A tall studio lamp hangs between two arms and is swung by hand about a vertical axis. Design the plate that closes each end of its housing and carries the pivot. Top and bottom should be the same part.

Datum: the pivot axis; x across the lamp, y toward its front.

- **Housing:** 2 mm aluminium sheet; inside it is free from x −170.5 to 170.5 and y −148 to 38
- **Pivot:** a shoulder screw with an M6 thread 9.5 mm long; a 32 mm bush flange bears on the plate's outer face
- **Arm:** 40 mm wide; at mid-swing it runs from the axis 56° off −y, toward −x
- **Swing:** must end 30° either side of that, by the 10 mm heads of M6 screws meeting the arm's sides

The lamp weighs 24 kg, all on the lower end. The pivot's springs pull with 375 N. 80 a year.

The housing fixes the outline, 341 × 186 mm. I choose 6 mm of 5052 aluminium: it welds to the housing, and it gives the pivot screw one diameter of thread without an insert. The screw's last 3.5 mm stand free inside. The lower plate carries 235 N of weight over the bush flange, which is little for this thickness.

Two more M6 threads take the stop screws. A head's centre meets the arm 20 + 5 = 25 mm from the arm's centre line. I place the stops 80 mm from the axis, so each must stand 30° + asin(25/80) = 48.2° from the arm's mid position. That puts them at (−10.8, −79.3) and (−77.6, 19.6).

All threads go right through, so the same plate serves top and bottom, with screws entered from outside. Laser cutting gives the outline; the holes are drilled and tapped.

The part in build123d (millimetres):

```python
"""Strip end."""

import math
from functools import cache
from build123d import *

Z = Vector(0, 0, 1)
SIDES = (1, -1)  # right, left
SKIN = 2  # sheet of skins and housings
ARM_W = 40
STRIP_TURN = 56
STRIP_RANGE = 60
STRIP_W = 345
STRIP_BACK = -150
STRIP_FRONT = 40
STRIP_END_T = 6
STOP_HEAD = 10
STRIP_STOP_R = 80


def spots(points, z=0):
    return [Pos(x, y, z) for x, y in points]


def rod(d, z0, z1, mode=Mode.ADD):
    with Locations((0, 0, (z0 + z1) / 2)):
        Cylinder(d / 2, abs(z1 - z0), mode=mode)


def holes(places, d, depth, start=-1):
    """Holes along the screws at those places, from start to depth under their heads."""
    with Locations(*places):
        rod(d, -depth, -start, Mode.SUBTRACT)


def outline(corners, radius=0, plane=Plane.XY):
    face = Face(Wire.make_polygon([Vector(*c) for c in corners]))
    face = face if face.normal_at().Z > 0 else -face
    return plane * (face.fillet_2d(radius, face.vertices()) if radius else face)


STOP_REACH = (ARM_W + STOP_HEAD) / 2
STRIP_STOP_ANGLE = STRIP_RANGE / 2 + math.degrees(math.asin(STOP_REACH / STRIP_STOP_R))
STRIP_STOPS = [tuple(Vector(0, -STRIP_STOP_R).rotate(Axis.Z, s * STRIP_STOP_ANGLE - STRIP_TURN))[:2] for s in SIDES]


def flat(shape, t, *drilled):
    """A plate on z = 0 with through holes, given as (points or places, diameter)."""
    with BuildPart() as plate:
        extrude(shape, amount=t, dir=Z)
        for points, d in drilled:
            holes(spots([tuple(p.position)[:2] if isinstance(p, Location) else p for p in points], t), d, t + 1)
    return plate.part


def rectangle(w, h, radius=2):
    return outline([(-w / 2, -h / 2), (w / 2, -h / 2), (w / 2, h / 2), (-w / 2, h / 2)], radius)


@cache
def make_strip_end():
    shape = Pos(0, (STRIP_BACK + STRIP_FRONT) / 2) * rectangle(STRIP_W - 2 * SKIN, STRIP_FRONT - STRIP_BACK - 2 * SKIN, 3)
    return flat(shape, STRIP_END_T, ([(0, 0), *STRIP_STOPS], 6))


result = make_strip_end()
```
